Under the turret of a welding robot, this part joins the waist motor above to the waist reducer below. 400 a year.

- Turret: a recess 228 mm across and 3 mm deep in its underside, with twelve M8 threads on a 210 mm circle. Above the recess the turret is open for the motor, to 86 mm from the axis at the rear and right and 69 mm at the front and left.
- Motor, on top: 130 mm square flange, 110 mm pilot 5 mm high, four M8 screws on 145 mm.
- Reducer, below: its mounting face is 66 mm under the motor's. Case 183 mm across, pilot 154 mm reaching 20 mm up, sixteen M8 screws on 169 mm.
- The input gear's 35 mm hub passes through and needs a 35 × 52 × 7 shaft seal between motor and grease.
- Grease must go in from above with the motor in place, and reach the reducer.
- Torque is 1,460 N m at peak. If the arm runs into its stop, a tilting moment of up to 5,000 N m passes through as well.

Every seat here is round and on one axis, so I turn the part from a sawn 6061-T6 billet, and turn it over once, since the reducer's pilot opens downward and the motor's upward. Trued on the finished 154 mm bore for the second end, pilots and seal seat come out concentric. The bore steps from 154 mm for the reducer to a 116 mm grease chamber, 52 mm for the seal and 110 mm for the motor.

The body is 186 mm across. That leaves 4.5 mm outside the M8 threads on the 169 mm circle. A flange 12 mm thick spreads to the turret's recess, with its twelve screws put in from below. At 20 kN each and a friction of 0.15 they hold 12 × 20,000 × 0.15 × 0.105 = 3,780 N m, well over the peak. Tilting adds at most 4 × 5,000 / (12 × 0.21) = 7.9 kN to one screw, less than half its preload. Bare screw heads would press on the aluminium with 20,000 / 56 = 357 MPa, over its yield of about 275 MPa, so each sits on a hardened washer 16 mm across, which lowers that to 20,000 / 137 = 146 MPa.

The grease nipple sits 73.5 mm from the axis, at the rear, where the turret is open, and clear of the motor's edge at 65 mm, and a 5 mm way leads from it down to the reducer's bore.

The part in build123d (millimetres):

```python
"""Gear housing. z = 0 is the floor under the robot: the reducer's face is at 166 and the motor's at 232. x points to the turret's front."""

import math
from collections import namedtuple
from build123d import *

HERE = Location()
STOCK = 3  # machining stock on castings
LEAD_IN = 0.5
PITCH = {3: 0.5, 4: 0.7, 5: 0.8, 6: 1, 8: 1.25, 10: 1.5, 12: 1.75, 16: 2, 18: 1, 25: 1.5}
TAP_DRILL = {3: 2.5, 4: 3.3, 5: 4.2, 6: 5, 8: 6.8, 10: 8.5, 12: 10.2, 16: 14, 18: 17, 25: 23.5}
CLEARANCE = {3: 3.4, 4: 4.5, 5: 5.5, 6: 6.6, 8: 9, 10: 11, 12: 13.5, 16: 18}
CENTRE = [(0, 0)]
WAY = {"+X": Vector(1, 0, 0), "-X": Vector(-1, 0, 0), "+Y": Vector(0, 1, 0), "-Y": Vector(0, -1, 0), "+Z": Vector(0, 0, 1), "-Z": Vector(0, 0, -1)}


def spot(side, level, u=0, v=0):
    return Vector({"X": (level, u, v), "Y": (u, level, v), "Z": (u, v, level)}[side[1]])


def seat(side, level, u=0, v=0, spin=0):
    """The place of a part whose z axis stands out of that face."""
    return Plane(spot(side, level, u, v), x_dir=spot(side, 0, 1, 0), z_dir=WAY[side]).location * Rot(0, 0, spin)


def polar(r, angle, centre=(0, 0)):
    return centre[0] + r * math.cos(math.radians(angle)), centre[1] + r * math.sin(math.radians(angle))


def ring(count, circle, start=0, centre=(0, 0)):
    return [polar(circle / 2, start + 360 * k / count, centre) for k in range(count)]


def bends_of(corners):
    """Each corner (u, v, radius) with the directions that enter and leave it, and its angle."""
    points = [Vector(c[0], c[1]) for c in corners]
    for k, corner in enumerate(corners):
        into, out = (points[k] - points[k - 1]).normalized(), (points[(k + 1) % len(points)] - points[k]).normalized()
        yield points[k], corner[2] if len(corner) > 2 else 0, into, out, math.atan2(into.cross(out).Z, into.dot(out))


def outline(corners, side="+Z", level=0):
    """The face inside a polygon with rounded corners."""
    def place(p):
        return spot(side, level, p.X, p.Y)

    turns = []
    for point, r, into, out, angle in bends_of(corners):
        cut_back = r * math.tan(abs(angle) / 2)
        crest = point + (out - into).normalized() * (r / math.cos(angle / 2) - r) if r else point
        turns.append((point - into * cut_back, crest, point + out * cut_back))
    edges = []
    for (start, crest, end), following in zip(turns, turns[1:] + turns[:1]):
        if (end - start).length > 1e-6:
            edges.append(Edge.make_three_point_arc(place(start), place(crest), place(end)))
        if (following[0] - end).length > 1e-5:
            edges.append(Edge.make_line(place(end), place(following[0])))
    return Face(Wire(edges))


def turned(profile, axis="Z", centre=(0, 0)):
    """A profile of (radius, level, corner radius) revolved about an axis of the piece."""
    solid = Solid.revolve(outline(profile, "+Y"), 360, Axis.Z)
    return solid.moved(seat("+" + axis, 0, *centre))


def stepped(start, *steps):
    """The (radius, level) line of a shaft or bore from its (diameter, end) steps."""
    line = []
    for d, end in steps:
        line += [(d / 2, start), (d / 2, end)]
        start = end
    return line


def sleeve(outside, inside=None, edge=0, sharp=()):
    """The closed profile between an outer and an inner line, with its square outer corners chamfered."""
    loop = outside + (inside or [(0, outside[0][1]), (0, outside[-1][1])])[::-1]
    profile = []
    for k, (point, _, into, out, angle) in enumerate(bends_of(loop)):
        size = min(edge, *(math.dist(loop[k][:2], loop[j % len(loop)][:2]) / 3 for j in (k - 1, k + 1)))
        if size > 0.05 and point.X and angle > 1.5 and loop[k] not in sharp:
            profile += [tuple(point - into * size)[:2], tuple(point + out * size)[:2]]
        else:
            profile.append(loop[k])
    return profile


Cut = namedtuple("Cut", "kind name side level at d depth over more frame", defaults=[HERE])


def bored(name, side, level, d, depth, at=CENTRE, cored=0, over=0, fit=False):
    """A round pocket; a fit is finished to H7 and has a lead-in."""
    return Cut("seat" if fit else "bore", name, side, level, at, d, depth, over, cored)


def drilled(name, side, level, at, d, depth, over=0, through=True):
    return Cut("drill", name, side, level, at, d, depth, over, through)


def tapped(name, side, level, at, size, depth, over=0, through=False):
    return Cut("tap", name, side, level, at, size, depth, over, through)


def mouths(cut):
    """The place of each hole on its face."""
    return [cut.frame * seat(cut.side, cut.level, *point) for point in cut.at]


def drill_depth(cut):
    """How deep the drill's full diameter goes under a blind thread or reamed hole."""
    return cut.depth + (3 * PITCH[cut.d] if cut.kind == "tap" else 1.5 * (cut.kind == "ream"))


def removed(cut):
    if cut.kind in ("face", "pocket"):
        floor = outline(cut.at, cut.side, cut.level).translate(WAY[cut.side] * -cut.depth)
        return [Solid.extrude(floor, WAY[cut.side] * (cut.depth + cut.over))]
    r = cut.d / 2
    profile = [(0, cut.over), (r, cut.over), (r, -cut.depth), (0, -cut.depth)]
    if cut.kind == "seat":
        profile = [(0, 0), (r + LEAD_IN, 0), (r, -LEAD_IN), *profile[2:]]
    elif cut.kind == "lead-in":
        profile[1] = (r + LEAD_IN, 0)
    elif cut.kind == "mark":
        profile[3:] = [(r - 0.1, -cut.depth), (0, -cut.depth - (r - 0.1) * math.tan(math.radians(31)))]
    elif cut.kind == "drill" and not cut.more:
        profile[3] = (0, -cut.depth - r * math.tan(math.radians(20)))
    elif cut.kind in ("tap", "ream") and not cut.more:
        pilot = (TAP_DRILL[cut.d] if cut.kind == "tap" else cut.d - 0.2) / 2
        profile[3:] = [(pilot, -cut.depth), (pilot, -drill_depth(cut)), (0, -drill_depth(cut) - pilot * math.tan(math.radians(20)))]
    tool = turned(profile)
    return [tool.moved(place) for place in mouths(cut)]


def machine(cuts):
    """Takes the machined features out of the part that is being built."""
    if cuts:
        add([solid for cut in cuts for solid in removed(cut)], mode=Mode.SUBTRACT)


Servo = namedtuple("Servo", "frame length plate cap pilot pilot_h circle screw screws shaft shaft_l key sockets socket_d socket_l outlet")
WAIST_SERVO = Servo(130, 180, 12, 24, 110, 5, 145, 8, 4, 22, 57, 6, (-81, -135), (36, 28), 26, 90)
Cycloid = namedtuple("Cycloid", "d pilot back flange front out out_d circle screw out_circle out_screw out_screws gap hub seal gear_end grease chamber")
LARGE = Cycloid(183, 154, 20, 22, 44, 50, 122, 169, 8, 96, 12, 8, 66, 35, 52, 100, 73.5, 116)
CASE_SCREWS = 16
GREASE_ANGLES = {"waist": 180, "shoulder": 270, "elbow": 180}


def servo_holes(servo, centre=(0, 0)):
    return ring(servo.screws, servo.circle, 45, centre)


def case_holes(unit, centre=(0, 0)):
    return ring(CASE_SCREWS, unit.circle, 180 / CASE_SCREWS, centre)


def reducer_mount(name, side, level, unit, servo, centre):
    """Seats of a cycloidal reducer on that face and of its motor on the face opposite, with the seal's seat and the grease inlet."""
    sign, far = (1, "-" + side[1]) if side[0] == "+" else (-1, "+" + side[1])
    motor, floor, at = level - sign * unit.gap, unit.back + 2, [centre]
    grease = [polar(unit.grease, GREASE_ANGLES[name], centre)]
    return [bored(f"{name} reducer pilot", side, level, unit.pilot, floor, at, unit.chamber, fit=True),
            tapped(f"{name} reducer screws", side, level, case_holes(unit, centre), unit.screw, 1.75 * unit.screw + 1),
            bored(f"{name} motor pilot", far, motor, servo.pilot, servo.pilot_h + 1, at, unit.seal - 2 * STOCK, fit=True),
            bored(f"{name} seal seat", far, motor + sign * (servo.pilot_h + 1), unit.seal, unit.gap - floor - servo.pilot_h, at, unit.seal - 2 * STOCK, fit=True),
            tapped(f"{name} motor screws", far, motor, servo_holes(servo, centre), servo.screw, 1.75 * servo.screw + 1),
            drilled(f"{name} grease way", far, motor, grease, TAP_DRILL[6], unit.gap - floor),
            tapped(f"{name} grease nipple", far, motor, grease, 6, 8)]


WAIST_OUTPUT_Z = 116
WAIST_FACE_Z = WAIST_OUTPUT_Z + LARGE.out
TURRET_SEAT_Z = WAIST_FACE_Z + LARGE.gap
GEAR_FLANGE_D, GEAR_FLANGE_T = 228, 12
GEAR_SCREWS = ring(12, 210, 15)  # each with a hardened washer, 16 across, under its head
WAIST_MOUNT = reducer_mount("waist", "-Z", WAIST_FACE_Z, LARGE, WAIST_SERVO, (0, 0))
CHAMBER_WALL = 18  # behind the grease chamber of a large reducer
GEAR_HOUSING_PROFILE = sleeve(
    stepped(WAIST_FACE_Z, (LARGE.d + 3, TURRET_SEAT_Z - GEAR_FLANGE_T), (GEAR_FLANGE_D - 0.2, TURRET_SEAT_Z)),
    stepped(WAIST_FACE_Z, (LARGE.pilot, WAIST_FACE_Z + LARGE.back + 2), (LARGE.chamber, TURRET_SEAT_Z - CHAMBER_WALL), (LARGE.seal, TURRET_SEAT_Z - WAIST_SERVO.pilot_h - 1), (WAIST_SERVO.pilot, TURRET_SEAT_Z)), 1)
GEAR_HOUSING_CUTS = [cut for cut in WAIST_MOUNT if cut.kind != "seat"] + [drilled("turret screws", "+Z", TURRET_SEAT_Z, GEAR_SCREWS, CLEARANCE[8], GEAR_FLANGE_T)]
profile = GEAR_HOUSING_PROFILE
cuts = GEAR_HOUSING_CUTS

with BuildPart() as part:
    revolve(outline(profile, "+Y"), Axis.Z)
    machine(cuts)

result = part.part
```
